The cart's frame has two long sides of 30 mm square steel tube, with 437 mm between their inner faces. We need the member that ties them together at five places. It meets both faces squarely and is level with them top and bottom.

The hardest place is at the end of the load deck. When crates are set down on one end first, the whole 100 kg (981 N) can bear on the middle of one member. Others carry castors near their ends, which is milder. The frame is welded and then coated; it works indoors. Parts welded on later cover the middle of the member's top at the deck's two ends and at the front of the battery, of its underside at the front castors, and of both at the rear castors. Five per cart, 750 a year.

The side tubes are 30 mm square, so the same section, 30 x 30 x 2 in S235, meets them face to face and needs only a square saw cut at 437 mm.

Taken as simply supported, 981 N in the middle gives 981 x 437 / 4 = 107 N m. With the rounded corners and the vent hole taken off, the section modulus is about 1700 mm³, so the stress is 63 MPa, well below the 235 MPa yield. The sag is about 0.3 mm.

Welding closes both ends. Air heated inside would blow through the last weld, so one wall has a 4 mm vent at mid-length. It is drilled in a jig and goes through that wall only. The vent must stay open for coating, so the tube is welded in with it facing up at the front castors, down at the deck's ends and the battery, and to the rear at the rear castors, where the battery tray would shut it on top and a sensor pad below.

CAD program (FreeCAD, mm):

```python
"""Cross tube."""

import FreeCAD as App
import Part
from FreeCAD import Vector

WIDTH = 500
SHEET = 1.5
SIDE = WIDTH / 2
TUBE, TUBE_WALL, TUBE_R = 30, 2, 3
RAIL_X = SIDE - SHEET - TUBE / 2
SPAN = 2 * RAIL_X - TUBE


def rounded_bar(length, side, r):
    """Square bar along x, centred on the origin, with its long edges rounded."""
    bar = Part.makeBox(length, side, side, Vector(-length / 2, -side / 2, -side / 2))
    long_edges = [e for e in bar.Edges if abs(e.CenterOfMass.x) < 0.001]
    return bar.makeFillet(r, long_edges)


def tube(length):
    """Square tube along x."""
    outer = rounded_bar(length, TUBE, TUBE_R)
    inner = rounded_bar(length, TUBE - 2 * TUBE_WALL, TUBE_R - TUBE_WALL)
    return outer.cut(inner)


VENT_D = 4

cross = tube(SPAN)
cross = cross.cut(Part.makeCylinder(VENT_D / 2, TUBE))

result = cross
Part.show(result)
```
